This part carries a robot's turret on its base gear and must strain measurably with torque about the axis, on two separate sets of bonded gauges. Tilt should disturb it little.

Heights are from the gear's output face.
- Gear: recess Ø82 H7, 2.5 mm deep; 16 M5 threads on Ø100; a face O-ring reaching Ø88.
- Turret: bore Ø160 H7; its floor, from Ø133 outward, lies at 14 mm, with 12 M5 threads on Ø151, one of them on the +x axis, and on the same circle, 7.5° from that one toward +y, a Ø3.2 hole for a clocking pin.
- On the axis: a lip seal, Ø40, from −2 to 2 mm, on a turning shaft, Ø30, that ends at 1.2 mm; a wire tube, Ø22, ending at 11 mm.
- Turret side: M3 screws at (±10, 15) and (±18, −5) hold a bracket and a board.
- Load: 370 N m of torque, 415 N m of tilt.
- 1,500 a year.

A hub for the gear and a rim for the turret are joined by 12 spokes, 8.5 mm long, 2.4 mm thick and 12 mm tall. Thin and tall, each is about four times stiffer along the axis than round it, with shear counted. At 370 N m each carries 370,000 / 66.75 / 12 = 462 N and bends to about 170 MPa; 415 N m of tilt adds about 76 MPa. Tempered 42CrMo4 bears this elastically. The flanks give flat places for the gauges.

The rim is 14 mm thick and the hub 12, so hub and spokes stay 2 mm clear of the turret's floor. The spokes lie midway between the rim's screws. Spigot and rim centre the two neighbours, and the bore holds the seal and the tube behind a 1 mm lip. The hub's screws stand outside the O-ring. Four M5 threads jack the hub off its spigot.

The disc is turned, then drilled, and the windows are cut with 1.5 mm corners to ease the stress.

The model, in CadQuery:

```python
"""Torque sensor J1. Its spokes are thin and tall: they yield to torque, and are stiff against the link's tilting moment.

z runs toward the turret from the drive's seat in the base; the gear's output face lies at z = 52.
"""

from math import asin, cos, degrees, radians, sin, tan
import cadquery as cq

FIT = 0.03  # comes off every pilot
LEAD = 0.5  # lead-in chamfers
PITCH = {3: 0.5}
TAP_DRILL = {3: 2.5}
CLEAR = {5: 5.5}
DOWEL_D = 3
SPIGOT_L = 2
OUTPUT_SEAL_W = 4
TUBE_WALL, TUBE_LIP = 0.5, 1
OUTPUT_BOLTS = 16
SPOKE_L = 8.5
SPOKE_R = 1.5
GAUGED_SPOKES = {"AP": 45, "AN": 225, "BP": 135, "BN": 315}  # channels A and B: each bridge has a half on two opposite spokes

screw = 5
count = 12  # of the sensor's spokes, and of the screws in its rim
gear_l = 44
spline_pcd = 100
cup_d = 81
flange_t = 8
tube_d = 22
hub_t = 12
rim_t = 14
output_seal = (30, 40)  # shaft and bore

hub_pilot = cup_d + 1
tube_bore = tube_d - 2 * TUBE_WALL
output_z = flange_t + gear_l
output_seal_z = output_z - SPIGOT_L + OUTPUT_SEAL_W
hub_z = output_z + hub_t
link_z = output_z + rim_t

sensor_d = 160
rim_pcd = 151
rim_screw = 5
spoke_t = 2.4  # for about 0.8 mV/V at 500 N m on J1 and J2, 250 on J3 and 60 on the wrist

rim_r = rim_pcd / 2 - 4.5
hub_r = rim_r - SPOKE_L

SENSOR_BOARD_SCREWS = [(-18, -5), (18, -5)]
BRACKET_SCREWS = [(-10, 15), (10, 15)]


def polar(radius, angle):
    return radius * cos(radians(angle)), radius * sin(radians(angle))


def bolt_circle(pcd, count, phase=0.5):
    """phase: where the first hole lies, in pitches."""
    return [polar(pcd / 2, (k + phase) * 360 / count) for k in range(count)]


DRILL_POINT = 140


def tapped_hole(d, depth):
    """A blind thread and its pilot hole, down from the origin."""
    pilot_r, pilot_depth = TAP_DRILL[d] / 2, depth + 2 * PITCH[d]
    return (
        cq.Workplane("XZ")
        .polyline([
            (0, 0), (d / 2, 0), (d / 2, -depth), (pilot_r, -depth), (pilot_r, -pilot_depth),
            (0, -pilot_depth - pilot_r / tan(radians(DRILL_POINT / 2))),
        ])
        .close()
        .revolve(360, (0, 0), (0, 1))
        .val()
    )


# The hub holds the seal that shuts the gear's grease off from the shaft's bore, and the cable tube.
spigot, rim, rear, recess = (hub_pilot - FIT) / 2, (sensor_d - FIT) / 2, output_z - SPIGOT_L, rim_r + LEAD
seal, tube, lip, tube_end = output_seal[1] / 2, tube_d / 2 + 0.05, tube_bore / 2, hub_z - TUBE_LIP

sensor = (
    cq.Workplane("XZ")
    .polyline([
        (seal, rear + LEAD), (seal + LEAD, rear),
        (spigot - LEAD, rear), (spigot, rear + LEAD), (spigot, output_z),
        (rim, output_z), (rim, link_z - LEAD), (rim - LEAD, link_z),
        (recess, link_z), (recess, hub_z),
        (lip + LEAD, hub_z), (lip, hub_z - LEAD), (lip, tube_end),
        (tube, tube_end), (tube, output_seal_z), (seal, output_seal_z),
    ])
    .close()
    .revolve(360, (0, 0), (0, 1))
)

# One window between two spokes, centred on +x
half_pitch = 180 / count
inner = half_pitch - degrees(asin(spoke_t / 2 / hub_r))
outer = half_pitch - degrees(asin(spoke_t / 2 / rim_r))
window = (
    cq.Workplane("XY", origin=(0, 0, output_z))
    .moveTo(*polar(hub_r, -inner))
    .lineTo(*polar(rim_r, -outer))
    .threePointArc((rim_r, 0), polar(rim_r, outer))
    .lineTo(*polar(hub_r, inner))
    .threePointArc((hub_r, 0), polar(hub_r, -inner))
    .close()
    .extrude(hub_t)
    .edges("|Z")
    .fillet(SPOKE_R)
)
for k in range(count):
    angle = GAUGED_SPOKES["AP"] + (k + 0.5) * 360 / count
    sensor = sensor.cut(window.rotate((0, 0, 0), (0, 0, 1), angle))

sensor = (
    sensor.copyWorkplane(cq.Workplane("XY", origin=(0, 0, link_z)))
    .pushPoints(bolt_circle(spline_pcd, OUTPUT_BOLTS))
    .hole(CLEAR[screw])
    .pushPoints(bolt_circle(rim_pcd, count, 0.25)[:1])
    .hole(DOWEL_D)
    .pushPoints(bolt_circle(rim_pcd, count, 0))
    .hole(CLEAR[rim_screw])
    # threads to jack the heavy sensors off their spigots, between the screws and outside the O-ring
    .pushPoints(bolt_circle(spline_pcd - 2, 4, 0))
    .hole(5)
)

thread = tapped_hole(3, 5.5)
for x, y in BRACKET_SCREWS + SENSOR_BOARD_SCREWS:
    sensor = sensor.cut(cq.Workplane(obj=thread).translate((x, y, hub_z)))

result = sensor
```
